- Seals and grips a 3.2 mm PTFE capillary in the PTFE body of a solvent waste cap. Loosened, it must let the tube slide through to any depth.
- Port, depths from the body's top face: 1/4-28 UNF to 14.8; 5.5 bore to 16.3; then a 40° conical seat that starts at 5.2 diameter; a 3.3 bore runs on through.
- The next port's axis is 10.5 away and holds the same kind of connection.
- Tightened with two fingers, 0.1 to 0.15 N m, often and without tools. The tube should survive an 8 N tug.
- Meets acetonitrile, methanol, water and dilute acids, 5 to 40 °C.
- Four in each cap, 32,000 a year.

At 32,000 a year, a nut and ferrule in one moulded piece saves a loose part that would get lost at the bench. PFA resists the waste, can be injection moulded and is soft enough to close on the tube.

The ferrule's cone is 38 degrees, 4.1 mm at the tip and 5.0 behind. In the 40 degree seat the tip touches first and squeezes inward. Its bore is 3.2, the tube's own size, so no thrust is spent on closing a gap. Behind the tip the bore widens to 3.7 and ends in a funnel, which makes threading the tube easy.

With the tip seated, 12.8 mm of thread is engaged and the head is 3.9 mm clear of the body, so it never bottoms. At 0.15 N m the thread's root sees about 7 MPa in shear.

The head is 7.2 mm across with four flutes for the fingers, and leaves 3.3 mm to its neighbour. The grip on the tube is still to be tested.

The model, in OpenSCAD:

```openscad
// Fitting. Its origin is the ferrule's tip, with the head up;
// seated, the tip lies 17.8 below the body's top face.

$fn = 96;
eps = 0.01;

UNF_D = 6.35;
FITTING_H = 27;
HEAD_H = 5.3;
HEAD_D = 7.2;
HEAD_TOP_D = 6.9;
FLUTES = 4;
FLUTE_D = 2.6;
FLUTE_TOP_D = 3;
FLUTE_R = 4.3;
HEAD_EDGE = 0.3;
WAIST_D = 5.6;
WAIST_H = 0.6;
THREAD_CHAMFER = 0.5;
FUNNEL_D = 4.4;
FUNNEL_H = 1.2;
TUBE_D = 3.2;
THROAT_D = 3.7;
// beds in the seat over its whole cone, tip first
FERRULE_D = 5;
FERRULE_H = 4.5;
TIP_D = 4.1;
TIP_ANGLE = 38;
TIP_H = (FERRULE_D - TIP_D) / 2 / tan(TIP_ANGLE / 2);
FITTING_THREAD_Z = FITTING_H - HEAD_H - WAIST_H;

// The capillary's way through the fitting; the land in the ferrule's tip grips it.
module fitting_bore(tube_d) {
    rotate_extrude()
        polygon([
            [0, -eps], [tube_d / 2, -eps], [tube_d / 2, TIP_H],
            [THROAT_D / 2, FITTING_H - FUNNEL_H],
            [FUNNEL_D / 2, FITTING_H], [FUNNEL_D / 2, FITTING_H + eps],
            [0, FITTING_H + eps]
        ]);
}

// Finger head, waist, 1/4-28 UNF thread and ferrule
module fitting_body() {
    taper = atan((HEAD_D - HEAD_TOP_D) / 2 / HEAD_H);
    edge_x = HEAD_TOP_D / 2 + HEAD_EDGE * tan(taper) - HEAD_EDGE / cos(taper);
    edge_steps = 16;

    rotate_extrude()
        polygon(concat(
            [
                [0, 0], [TIP_D / 2, 0], [FERRULE_D / 2, TIP_H], [FERRULE_D / 2, FERRULE_H],
                [UNF_D / 2, FERRULE_H + THREAD_CHAMFER],
                [UNF_D / 2, FITTING_THREAD_Z - THREAD_CHAMFER],
                [WAIST_D / 2, FITTING_THREAD_Z], [WAIST_D / 2, FITTING_H - HEAD_H],
                [HEAD_D / 2, FITTING_H - HEAD_H]
            ],
            [for (i = [0 : edge_steps])
                let (a = taper + (90 - taper) * i / edge_steps)
                [edge_x + HEAD_EDGE * cos(a), FITTING_H - HEAD_EDGE + HEAD_EDGE * sin(a)]],
            [[0, FITTING_H]]
        ));
}

module flutes() {
    for (i = [0 : FLUTES - 1])
        rotate([0, 0, (i + 0.5) * 360 / FLUTES])
            translate([FLUTE_R, 0, FITTING_H - HEAD_H - eps])
                cylinder(h = HEAD_H + 2 * eps, r1 = FLUTE_D / 2, r2 = FLUTE_TOP_D / 2);
}

difference() {
    fitting_body();
    flutes();
    fitting_bore(TUBE_D);
}
```
